A camera crane's tail cabinet is kept upright by links that act on a cross shaft, and two lugs carry that shaft on the cabinet's front; two are needed a year. The shaft is 24.95 mm in diameter and doesn't turn in the lugs. Behind it, 84.6 mm from its axis, is the flat face of a horizontal steel box beam, 101.6 mm high, centred on the shaft and with corners rounded to 6 mm. The lugs' inner faces stand 125.5 mm to either side of the cabinet's middle. Each lug takes up to 5 kN, along a line that swings between 37 deg above and 31 deg below level as the boom moves.

The lug is a short cantilever off the beam. I cut it from 19.05 mm S235 plate by laser and ream the hole to 25 mm, so the shaft has 0.05 mm of play. A laser-cut hole alone would be too rough for that fit. The laser leaves it 0.5 mm small, and I ream both lugs in line once they are welded on, because the welds can pull them out of line by more than the play.

The root is 86 mm high. That stays on the flat part of the beam's face, which is about 90 mm between the rounded corners. Only 1.8 mm of flat is left above and below, too little for a weld, so the lug is welded down both sides. At the steepest pull, two 86 mm fillets with a 3 mm throat see 3,000 × 84.6 / 7,400 = 34 MPa in bending and 4,000 / 516 = 8 MPa from the level part, which is little for S235. The nose is a 42 mm radius round the hole, so the sides run almost parallel and the metal round the shaft is nearly 30 mm wide.

At the steepest line of pull, 5 kN has an upright part of 3 kN. At the root that gives 3,000 × 84.6 / 23,500 = 11 MPa. Pressure in the hole is 5,000 / (25 × 19) = 10.5 MPa.

The model, in FreeCAD:

```python
"""Link lug."""

import math
import FreeCAD as App
import Part
from FreeCAD import Vector

PLATE19 = 19.05
INCH = 25.4
ROD_PIN = 25
CABINET_FRONT = 110
LUG_R = 42


def sin(degrees):
    return math.sin(math.radians(degrees))


def cos(degrees):
    return math.cos(math.radians(degrees))


def polar(radius, angle, centre=(0, 0)):
    return centre[0] + radius * cos(angle), centre[1] + radius * sin(angle)


def heading(a, b):
    return math.degrees(math.atan2(b[1] - a[1], b[0] - a[0]))


def touch(point, centre, radius, hand):
    """Where a line from the point touches the circle, on its left (1) or right (-1)."""
    return polar(radius, heading(centre, point) - hand * math.degrees(math.acos(radius / math.dist(point, centre))), centre)


def lug_shape(base, centre, radius, hole, thick):
    """A plate that runs from two base points, counter-clockwise, to a round nose about a hole."""
    middle = ((base[0][0] + base[1][0]) / 2, (base[0][1] + base[1][1]) / 2)
    start = Vector(*touch(base[1], centre, radius, -1), 0)
    tip = Vector(*polar(radius, heading(middle, centre), centre), 0)
    end = Vector(*touch(base[0], centre, radius, 1), 0)

    sides = Part.makePolygon([end, Vector(*base[0], 0), Vector(*base[1], 0), start])
    nose = Part.Arc(start, tip, end).toShape()
    lug = Part.Face(Part.Wire(sides.Edges + [nose])).extrude(Vector(0, 0, thick))
    return lug.cut(Part.makeCylinder(hole / 2, thick, Vector(*centre, 0)))


hole = ROD_PIN

x = CABINET_FRONT - INCH

result = lug_shape([(x, -LUG_R - 1), (x, LUG_R + 1)], (0, 0), LUG_R, hole, PLATE19)
Part.show(result)
```
